Datum: front face of the forearm-roll servo; distances run along its axis, away from the servo.

- Job: with the forearm's end socket, clamp the inner ring of the roll bearing, so that the bearing and not the servo takes the side load.
- Servo horn: 20 mm disc from 0.5 to 3.5 mm, 8 mm pilot up to 5 mm, four M3 threads on a 14 mm circle.
- Bearing: 25 x 32 x 4 mm, from 2.1 to 6.1 mm; its inner ring is 27.3 mm across outside.
- Socket: bears on the ring's far face. Its 24.8 mm spigot enters the ring as far as 5.2 mm. Four M3 screws come through it into the horn.
- Load: 3.4 N m tipping, 1.2 N m drive torque.
- Room: a 30 mm bore, clear of the servo's face.
- 300 a year, indoors.

The horn lies partly inside the bearing, so the hub is a cup over it. A 20.5 mm recess takes the horn, and the 1.6 mm floor lies between horn and socket. The screws pull the horn against this floor, and a 1.3 mm flange behind the bearing passes the pull to the inner ring.

The hub ends at 5.1 mm and the socket's spigot at 5.2 mm. That 0.1 mm gap matters: if they touched first, the ring would stay loose.

The flange is 27 mm across, just inside the ring's 27.3 mm, so it cannot rub on the outer ring. It stays 0.8 mm off the servo.

Turned 6061-T6 keeps the thin floor flat under the screws. Seat (24.99 mm), shoulder and 8.1 mm pilot bore are cut in one chucking, so horn and bearing share an axis.

The part in FreeCAD (millimetres):

```python
"""Roll hub. A cup over the servo horn, whose flange lies behind the inner ring of the roll bearing.

z = 0 is the front face of the servo and +z points into the servo, so the brief's distances are -z here.
"""

import math
import FreeCAD as App
import Part
from FreeCAD import Vector

RUN_GAP = 0.5
FIT = 0.1
CLEAR = {2: 2.4, 3: 3.4, 4: 4.5}
HORN_D = 20
HORN_FACE = 3.5
HORN_PCD = 14
PILOT_D = 8
EDGE = 0.3
BEARING_PLAY = 0.01
DISC_SPLIT = -6
ROLL_BEARING = (25, 32, 4)  # 6705
ROLL_BEARING_Z = DISC_SPLIT - FIT  # far face of the bearing, 0.1 proud of its housing, so that a keeper can clamp the outer ring
ROLL_FLANGE, ROLL_FLANGE_T, ROLL_SEAT_L = 27, 1.3, 3


def polar(radius, angle):
    return radius * math.cos(math.radians(angle)), radius * math.sin(math.radians(angle))


def circle_of(pcd, start=0, count=4):
    return [polar(pcd / 2, start + 90 * k) for k in range(count)]


def above(points, z):
    return [Vector(x, y, z) for x, y in points]


def bore(shape, places, d, depth, lead=0):
    for place in places:
        shape = shape.cut(Part.makeCylinder(d / 2, depth, place - Vector(0, 0, depth)))
        if lead:
            shape = shape.cut(Part.makeCone(d / 2, d / 2 + lead, lead, place - Vector(0, 0, lead)))
    return shape


seat, shoulder = (ROLL_BEARING[0] - BEARING_PLAY) / 2, ROLL_BEARING_Z + ROLL_BEARING[2]
end, top = shoulder - ROLL_SEAT_L, shoulder + ROLL_FLANGE_T

hub = Part.makeCone(seat - EDGE, seat, EDGE, Vector(0, 0, end))
hub = hub.multiFuse([
    Part.makeCylinder(seat, ROLL_SEAT_L - EDGE, Vector(0, 0, end + EDGE)),
    Part.makeCylinder(ROLL_FLANGE / 2, ROLL_FLANGE_T, Vector(0, 0, shoulder)),
]).removeSplitter()
hub = bore(hub, [Vector(0, 0, top)], HORN_D + RUN_GAP, top + HORN_FACE, EDGE)
hub = bore(hub, [Vector(0, 0, 0)], PILOT_D + FIT, -end)
hub = bore(hub, above(circle_of(HORN_PCD, 45), 0), CLEAR[3], -end)

result = hub.removeSplitter()
Part.show(result)
```
